A welding robot's elbow: it joins the elbow reducer to the forearm and carries four motors. Datum: elbow axis y (left); x along the forearm, z up; mm.
- Reducer: face y −180, pilot Ø284, sixteen M12 on Ø304.
- Its motor: face y −96, pilot Ø114.3, four M12 on Ø200, seal Ø62 × 8.
- Forearm: face x 326, axis z 250, spigot Ø150, eight M12 on Ø226.
- Shaft bearing: Ø32 × 9 on that axis, from x 241; it floats.
- Three motors: face x 235, centres 88 from that axis at 30°, 150°, 270° from left; pilot Ø110, four M8 on Ø145.
- Ø56 stop buffer at radius 203, 18° behind the lower arm's middle, reaching y −157; met 68.5° below and 172° above square to the lower arm.
- Line brackets: M8 at (216, 143), (254, 177) on y −152; M8 at (−106, ±24) on y −96; M6 at (262, 225), (294, 225) on y 149.
- Zero gauge: its pin enters a Ø4.2 hole, 5 deep, from behind at (−170, −165, 0).
- Torque: 3,450 N m steady, 12,250 peak. Grease-tight.
- 1,000 yearly.

Two greased rooms on crossing axes, 250 mm apart, must hold their gears and bearings true. I cast them as one piece in ductile iron, on its side, with a core for the gear case.

The reducer sits in a ring of about Ø340, which leaves 18 mm of iron outside the M12 circle. Sixteen screws at 70 kN hold 16 × 70 × 0.12 × 0.152 = 20 kN m by friction, well over the peak. A wall between reducer and elbow motor carries the shaft seal.

The gear case has 9 mm side walls. Its back takes the three motors, its front the forearm's spigot, and a bore in the back wall holds the shaft bearing. A web and a ribbed, curved shield tie case and ring together.

Ten threads open into the gear case and would leak if fitted dry: the forearm's eight, which run through its 20 mm front wall, and the two M8 motor holes beside the shaft bearing, whose drill breaks through by 0.5 mm. The other ten motor holes leave 1.5 mm of wall, less than the drill's 2 mm point. So I set all twenty screws in liquid gasket, and seal the flat joints of forearm and motors with it too. Whoever opens one of these joints must clean it and seal it anew.

Two lugs on the ring meet the buffer. Pads for two of the brackets stand proud, which keeps their milling small. A boss tapped M12 takes a lifting eye.

The model, in build123d:

```python
"""Elbow housing."""

import math
from collections import namedtuple
from functools import cache
from build123d import *

SHOULDER_OUT, SHOULDER_UP, ARM_LENGTH = 285, 650, 1150
ELBOW_UP = 250
FOREARM_LENGTH = 1225
X, Y, Z = Vector(1, 0, 0), Vector(0, 1, 0), Vector(0, 0, 1)


def facing(way, x=0, y=0, z=0):
    """The plane through a point that looks along way. Its first axis is the link's x, or y if it looks along x."""
    return Plane((x, y, z), x_dir=Y if way.X else X, z_dir=way)


def ring(count, circle, first=None):
    """Points on a bolt circle, by default half a pitch off the first axis."""
    first = 180 / count if first is None else first
    return [polar(circle / 2, first + 360 * k / count) for k in range(count)]


def polar(radius, angle):
    return radius * math.cos(math.radians(angle)), radius * math.sin(math.radians(angle))


def grid(us, vs):
    return [(u, v) for u in us for v in vs]


Thread = namedtuple("Thread", "pitch clear head sink key")  # ISO 4762 heads, ISO 273 holes
M = {
    3: Thread(0.5, 3.4, 5.5, 6.5, 2.5), 4: Thread(0.7, 4.5, 7, 8.5, 3), 5: Thread(0.8, 5.5, 8.5, 9.5, 4),
    6: Thread(1, 6.6, 10, 11, 5), 8: Thread(1.25, 9, 13, 14, 6), 10: Thread(1.5, 11, 16, 17.5, 8),
    12: Thread(1.75, 13.5, 18, 19.5, 10), 16: Thread(2, 17.5, 24, 26, 14), 20: Thread(2.5, 22, 30, 33, 17),
    24: Thread(3, 26, 36, 40, 19),
}
Key = namedtuple("Key", "width height sunk length")  # DIN 6885 A
MOTOR_KEY = Key(8, 7, 4, 50)
LONG_KEY = Key(6, 6, 3.5, 32)
DRAFT = 1.5
SLOPE = math.tan(math.radians(DRAFT))
SLIDE = 0.02
PLAY = 0.06
LEAD = 0.5
PORT, PORT_CORE, PORT_DEPTH = 10, 9, 8  # M10 x 1 grease ports
Reducer = namedtuple("Reducer", "outer pilot length case flange case_bolts output output_bolts bore race cord sunk")
ELBOW_GEAR = Reducer(325, 284, 137, (15, 127), (54, 86), (16, 304, 12), 245, (12, 160, 16), 50, (14, 22), 3, 0)
WRIST_GEAR = Reducer(170, 140, 70, (8, 60), (12, 42), (12, 155, 8), 122, (12, 98, 8), 60, (7, 10), 1.5, 14)
Motor = namedtuple("Motor", "square corner plate body stator brake encoder cap pilot bolts shaft reach shoulder rotor key bearing")
MAIN_MOTOR = Motor(180, 232, 18, 166, 150, 45, 42, 110, 114.3, (4, 200, 12), 28, 70, 6, 90, MOTOR_KEY, (35, 62, 14))
WRIST_MOTOR = Motor(130, 166, 12, 120, 125, 40, 35, 66, 110, (4, 145, 8), 22, 56, 16, 64, LONG_KEY, (30, 55, 13))
PILOT_DEPTH = 4
MOTOR_WALL = 33  # from a main reducer's input face to its motor
MOTOR_SEAL = (42, 62, 8)
SEAL_DOWN = 8
MODULE = 2
WAIST_TEETH, WAIST_MOTOR_TURN = (25, 125), 135
WAIST_MOTOR = Plane((*polar(MODULE * sum(WAIST_TEETH) / 2, WAIST_MOTOR_TURN), 354), x_dir=(*polar(1, WAIST_MOTOR_TURN), 0), z_dir=Z)
TIE_HOLE = 9
ELBOW_OUTPUT = facing(Y, y=-266)
ELBOW_MOTOR = ELBOW_OUTPUT.offset(ELBOW_GEAR.length + MOTOR_WALL)
ELBOW_RING = [(0, -184), (170, -184), (172, -134, 8), (132, -92, 6), (0, -92)]
WEB_OUTLINE = [(-120, 60, 20), (60, -120, 20), (138, -60, 30), (190, 40, 40), (300, 104, 20), (300, 206, 10), (20, 206, 60)]
SHIELD_OUTLINE = [
    (55, -129, 5), (130, -129, 22), (136, 10, 40), (284, 98, 8), (274, 120, 8), (238, 92, 8), (116, 24, 30),
    (112, -112, 8), (55, -112, 5),
]
SHIELD_RIB = [(124, -90), (152, -20, 40), (240, 76), (124, 16)]
GEAR_CASE_BACK = 235
FOREARM_FROM = 326
GEAR_CASE_ROWS = [(229, -160, 114, 146, 26), (262, -160, 116, 146, 34), (296, -150, 126, 142, 80), (329, -139, 139, 138, 130)]
GEAR_CASE_FACE, FOREARM_SCREWS, FOREARM_SPIGOT = facing(X, FOREARM_FROM, 0, ELBOW_UP), ring(8, 226), 150
WRIST_TEETH = (26, 62)
WRIST_CENTRES = MODULE * sum(WRIST_TEETH) / 2
WRIST_MOTORS = {"roll": 30, "bend": 150, "flange": 270}  # round the forearm's axis, from the left
STAY_PAD = Plane((235, -152, 160), x_dir=(10, 0, 9), z_dir=-Y)
STAY_SCREWS = [(-25, 0), (25, 0)]
COUPLING_PAD, COUPLING_PAD_SCREWS = facing(Y, 278, 149, 225), [(-16, 0), (16, 0)]
ELBOW_PORTS, GEAR_CASE_PORTS = [(0, -118), (0, 118)], [FOREARM_SCREWS[4], FOREARM_SCREWS[7]]
ELBOW_TIE = (165, 180)  # a hole for holding down in machining
ELBOW_EYE, ELBOW_EYE_BOSS = facing(X, 176, -163, 0), [(-18, -17, 16), (38, -20), (38, 20), (-18, 17, 16)]  # a boss on the ring, tapped M12 for a lifting eye
ROLL_OUTPUT = facing(-X, -225)  # from the wrist's centre, at the forearm's far end
FOREARM_TO = FOREARM_LENGTH + ROLL_OUTPUT.origin.X - WRIST_GEAR.flange[1]
BEARINGS = {"6002": (15, 32, 9), "7202": (15, 35, 11), "6901": (12, 24, 6), "6906": (30, 47, 9), "6910": (50, 72, 12), "5008": (40, 68, 38)}
BEARING_SEATS = {name: BEARINGS[name][1] - tight for name, tight in {"6002": 0, "7202": 0, "6901": 0, "6906": 0.01, "6910": 0.01, "5008": 0.02}.items()}
CHEEK_RADIUS = 72
ELBOW_RANGE = (-66.5, 170)
OVERRUN = 2
BUFFER = 56
ELBOW_BUFFER = 203
BUFFER_TURN = 18
GAUGE = 4.2
GAUGE_DEPTH = 5
GAUGES = {
    "Turret at the waist": facing(Y, 0, 295, 324), "Turret at the shoulder": facing(-X, SHOULDER_OUT - 205, -30, SHOULDER_UP),
    "Arm at the shoulder": facing(-X, -205, -72), "Arm at the elbow": facing(-X, -157, -245, ARM_LENGTH), "Elbow housing": facing(-X, -170, -165),
    "Forearm": facing(Y, 0, 85, FOREARM_TO - 11), "Nose at the roll": facing(Z, -218, 0, 76), "Nose at the bend": facing(Z, 0, 30, 67),
    "Housing at the bend": facing(Z, 0, 59, CHEEK_RADIUS), "Housing at the flange": facing(Z, 150, 0, 80), "Tool flange": facing(-Y, 0, -80, 8),
}
HANGER_WIDTH = 84
HANGER_SCREWS = grid((-94,), (-24, 24))
HANGER_FEET = Plane((0, 0, WAIST_MOTOR.origin.Z), x_dir=Y, z_dir=Z), Plane((-200, ELBOW_MOTOR.origin.Y, 0), x_dir=-X, z_dir=Y)


def outline(points):
    """A face inside corners (u, v). A third number rounds the corner, or chamfers it if negative."""
    corners = []
    for before, here, after in zip(points[-1:] + points[:-1], points, points[1:] + points[:1]):
        corner, size = Vector(here[:2]), here[2] if len(here) > 2 else 0
        back, on = ((Vector(p[:2]) - corner).normalized() for p in (before, after))
        half = math.radians(back.get_angle(on)) / 2
        leg = size / math.tan(half) if size > 0 else -size
        crown = corner + (back + on).normalized() * (size / math.sin(half) - size) if size > 0 else None
        corners.append((corner + back * leg, crown, corner + on * leg))
    edges = []
    for (start, crown, end), following in zip(corners, corners[1:] + corners[:1]):
        if crown is not None:
            edges.append(Edge.make_three_point_arc(start, crown, end))
        elif start != end:
            edges.append(Edge.make_line(start, end))
        if end != following[0]:
            edges.append(Edge.make_line(end, following[0]))
    return Face(Wire(edges))


def oblong(width, height, radius=0, u=0, v=0):
    """The corners of a rounded rectangle about (u, v)."""
    return [(u + a * width / 2, v + b * height / 2, radius) for a, b in ((-1, -1), (1, -1), (1, 1), (-1, 1))]


def inset(points, by):
    """The same corners, moved inward."""
    corners = [Vector(p[:2]) for p in points]
    sense = math.copysign(1, sum(a.cross(b).Z for a, b in zip(corners, corners[1:] + corners[:1])))
    moved = []
    for before, here, after, point in zip(corners[-1:] + corners[:-1], corners, corners[1:] + corners[:1], points):
        first, second = (here - before).normalized(), (after - here).normalized()
        mitre = Z.cross(first + second) * (sense * by / (1 + first.dot(second)))
        radius = point[2] - by * math.copysign(1, sense * first.cross(second).Z) if len(point) > 2 and point[2] else 0
        moved.append((here.X + mitre.X, here.Y + mitre.Y, radius))
    return moved


def spin(profile, at=Plane.XY, mode=Mode.ADD, arc=360):
    """Revolves corners (radius, height) about the plane's normal."""
    half_plane = Plane(at.origin, x_dir=at.x_dir, z_dir=-at.y_dir)
    revolve(half_plane * outline(profile), Axis(at.origin, at.z_dir), arc, mode=mode)


def slab(points, start, end, at=Plane.XY, mode=Mode.ADD, draft=0):
    """Extrudes an outline along the plane's normal; with draft it narrows from start to end."""
    face = at.offset(start) * outline(points)
    if draft:
        narrow = inset(points, abs(end - start) * math.tan(math.radians(draft)))
        loft([face, at.offset(end) * outline(narrow)], ruled=True, mode=mode)
    else:
        extrude(face, end - start, dir=at.z_dir, mode=mode)


def parted(points, below, above, at=Plane.XY):
    """A slab with draft to both sides of a casting's parting plane."""
    slab(points, 0, below, at, draft=DRAFT)
    slab(points, 0, above, at, draft=DRAFT)


def waisted(u0, u1, v0, v1, radius):
    """A rounded section whose sides u0 and u1 have draft from the parting line v = 0."""
    up, down = SLOPE * v1, -SLOPE * v0
    return [(u1, 0), (u1 - up, v1, radius), (u0 + up, v1, radius), (u0, 0), (u0 + down, v0, radius), (u1 - down, v0, radius)]


def even(rows, count=14):
    """Rows at even steps, on curves that pass through the given ones and never overshoot them."""
    rates = [[(v - u) / (b[0] - a[0]) for u, v in zip(a, b)] for a, b in zip(rows, rows[1:])]
    slopes = [rates[0], *([2 * p * q / (p + q) if p * q > 0 else 0 for p, q in zip(a, b)] for a, b in zip(rates, rates[1:])), rates[-1]]
    for i in range(count):
        along = rows[0][0] + (rows[-1][0] - rows[0][0]) * i / (count - 1)
        k = sum(row[0] < along for row in rows[1:-1])
        h = rows[k + 1][0] - rows[k][0]
        t = (along - rows[k][0]) / h
        weights = (1 + 2 * t) * (1 - t) ** 2, t * t * (3 - 2 * t), t * (1 - t) ** 2 * h, t * t * (t - 1) * h
        yield [sum(w * v for w, v in zip(weights, column)) for column in zip(rows[k], rows[k + 1], slopes[k], slopes[k + 1])]


def rounds(diameter, start, end, at=Plane.XY, points=((0, 0),), mode=Mode.ADD):
    """Cylinders along the plane's normal."""
    with Locations(*[at.location * Pos(u, v, (start + end) / 2) for u, v in points]):
        Cylinder(diameter / 2, abs(end - start), mode=mode)


def drill(at, points, diameter, depth, above=0):
    rounds(diameter, above, -depth, at, points, Mode.SUBTRACT)


def tap(at, points, size, depth):
    """Blind tapped holes, drilled two pitches deeper than the thread."""
    drill(at, points, size, depth)
    drill(at, points, size - M[size].pitch, depth + 2 * M[size].pitch)


def port(at, point, depth, above=0):
    """An M10 x 1 port."""
    drill(at, [point], PORT, PORT_DEPTH, above)
    drill(at, [point], PORT_CORE, depth)


Seat = namedtuple("Seat", "name at size mouth floor lead", defaults=(0,))  # size: a diameter, or width, height, radius


def machine(seats):
    """Cuts a casting's faces and bores. Mouth and floor are heights over each seat's plane."""
    for seat in seats:
        if isinstance(seat.size, tuple):
            slab(oblong(*seat.size), seat.floor, seat.mouth, seat.at, Mode.SUBTRACT)
        else:
            r = seat.size / 2
            mouth = [(r, seat.mouth - seat.lead), (r + seat.lead, seat.mouth)] if seat.lead else [(r, seat.mouth)]
            spin([(0, seat.floor), (r, seat.floor), *mouth, (0, seat.mouth)], seat.at, Mode.SUBTRACT)


def gauge_holes(*names):
    for name in names:
        drill(GAUGES[name], [(0, 0)], GAUGE, GAUGE_DEPTH, 3)


def stop_lugs(at, radius, turns, thickness):
    """Two lugs on a ring, which a buffer at that radius meets just beyond the lower and the higher of two angles."""
    for turn, side in zip(turns, (-1, 1)):
        lug = [(radius - 60, side * BUFFER / 2), (radius + 11, side * BUFFER / 2, 3), (radius + 11, side * 52, 10), (radius - 75, side * 100)]
        slab(lug, 0, thickness, Plane(at.location * Rot(0, 0, turn + side * OVERRUN)), draft=DRAFT)


def hanger_pad(foot):
    return Seat("hanger pad", Plane(foot.location * Pos(-86, 0)), (64, HANGER_WIDTH + 8, 11), 12, 0)


SIDE = facing(-Y)  # outlines (x, z), as seen from the robot's right


def motor_seats(face, seal=MOTOR_SEAL):
    """Pilot, lip seal seat and shaft hole for a main motor."""
    return [
        Seat("motor pilot", face, MAIN_MOTOR.pilot + PLAY, 0, -PILOT_DEPTH - 1, LEAD),
        Seat("seal seat", face, seal[1], -PILOT_DEPTH - 1, -SEAL_DOWN - seal[2], LEAD),
        Seat("shaft hole", face, seal[1] - 6, -SEAL_DOWN - seal[2], 1 - MOTOR_WALL),
    ]


def wrist_motor_face(axis):
    y, z = polar(WRIST_CENTRES, WRIST_MOTORS[axis])
    return facing(-X, GEAR_CASE_BACK, y, ELBOW_UP + z)


ELBOW_FACE = facing(-Y, *ELBOW_OUTPUT.offset(ELBOW_GEAR.flange[1]).origin)
ELBOW_SEATS = [
    Seat("elbow face", ELBOW_FACE, 360, 8, 0),
    Seat("elbow reducer pilot", ELBOW_FACE, ELBOW_GEAR.pilot + PLAY, 0, -45, 1),
    Seat("stay pad", STAY_PAD, (100, 54, 0), 6, 0),
    Seat("elbow motor face", ELBOW_MOTOR, (184, 184, 26), 8, 0),
    *motor_seats(ELBOW_MOTOR),
    hanger_pad(HANGER_FEET[1]),
    Seat("forearm face", GEAR_CASE_FACE, 330, 14, 0),
    Seat("forearm pilot", GEAR_CASE_FACE, FOREARM_SPIGOT, 0, -24, 1),
    Seat("bearing boss", GEAR_CASE_FACE, 56, -72, -77),
    Seat("tail bearing seat", GEAR_CASE_FACE, BEARING_SEATS["6002"] + SLIDE, -77, -86, 1.5),  # G6: the bearing floats
    Seat("inner ring relief", GEAR_CASE_FACE, 26, -86, -87),
    *[Seat("wrist motor face", wrist_motor_face(axis), (134, 134, 13), 8, 0) for axis in WRIST_MOTORS],
    Seat("bracket pad", COUPLING_PAD, (80, 60, 0), 6, 0),
    *[Seat("wrist motor pilot", wrist_motor_face(axis), WRIST_MOTOR.pilot + PLAY, 0, -PILOT_DEPTH - 1) for axis in WRIST_MOTORS],
]


def gear_case_sections(wall=0):
    return [
        Plane((x, 0, ELBOW_UP), x_dir=Z, z_dir=-X) * outline(waisted(z0 + wall, z1 - wall, wall - half, half - wall, radius - wall))
        for x, z0, z1, half, radius in even(GEAR_CASE_ROWS, 6)
    ]


@cache
def elbow_body():
    with BuildPart() as body:
        loft(gear_case_sections())
        slab(waisted(GEAR_CASE_BACK - 5.5, 400, -160, 160, 0), 0, 500, mode=Mode.INTERSECT)
        slab(oblong(60, 40, 8), -10, 3, COUPLING_PAD, draft=5)
        parted(SHIELD_OUTLINE, -126, 124, SIDE)
        slab(WEB_OUTLINE, 114, 150, SIDE, draft=4)
        spin(ELBOW_RING, facing(Y))
        stop_lugs(Plane((0, -134, 0), x_dir=-Z, z_dir=Y), ELBOW_BUFFER, [limit + BUFFER_TURN for limit in ELBOW_RANGE], -42)
        parted(SHIELD_RIB, -10, 10, SIDE)
        slab(oblong(84, 40, 8), -6, 3, STAY_PAD, draft=5)
        slab(ELBOW_EYE_BOSS, -24, 0, ELBOW_EYE.rotated((0, 0, -DRAFT)), draft=5)
    return body.part


@cache
def elbow_rooms():
    with BuildPart() as rooms:
        loft(gear_case_sections(9))
        rounds(500, -75, -20, GEAR_CASE_FACE, mode=Mode.INTERSECT)
        spin([(0, -30), (71, -30), (71, 60), (0, 62)], GEAR_CASE_FACE)
        for axis in WRIST_MOTORS:
            rounds(64, -30, 30, wrist_motor_face(axis))
        spin([(0, 6), (139, 6), (137, -54, 5), (0, -54)], ELBOW_FACE)
    return rooms.part


with BuildPart() as housing:
    add(elbow_body())
    add(elbow_rooms(), mode=Mode.SUBTRACT)
    machine(ELBOW_SEATS)
    tap(ELBOW_FACE, ring(*ELBOW_GEAR.case_bolts[:2]), 12, 21)
    tap(ELBOW_MOTOR, ring(*MAIN_MOTOR.bolts[:2]), 12, 20)
    drill(GEAR_CASE_FACE, FOREARM_SCREWS, 12, 20)  # through into the grease: these screws and the three motors' get liquid gasket
    for axis in WRIST_MOTORS:
        tap(wrist_motor_face(axis), ring(*WRIST_MOTOR.bolts[:2]), 8, 12)
    for point in ELBOW_PORTS:
        port(ELBOW_MOTOR.offset(2), point, MOTOR_WALL + 5, 4)
    for y, z in GEAR_CASE_PORTS:
        port(facing(-X, GEAR_CASE_BACK - 2, y, ELBOW_UP + z), (0, 0), 24, 2)
    tap(COUPLING_PAD, COUPLING_PAD_SCREWS, 6, 8)
    tap(STAY_PAD, STAY_SCREWS, 8, 10)
    tap(ELBOW_EYE.offset(1), [(0, 0)], 12, 22)
    drill(SIDE, [ELBOW_TIE], TIE_HOLE, -100, 160)
    tap(HANGER_FEET[1], HANGER_SCREWS, 8, 16)
    gauge_holes("Elbow housing")

result = housing.part
```
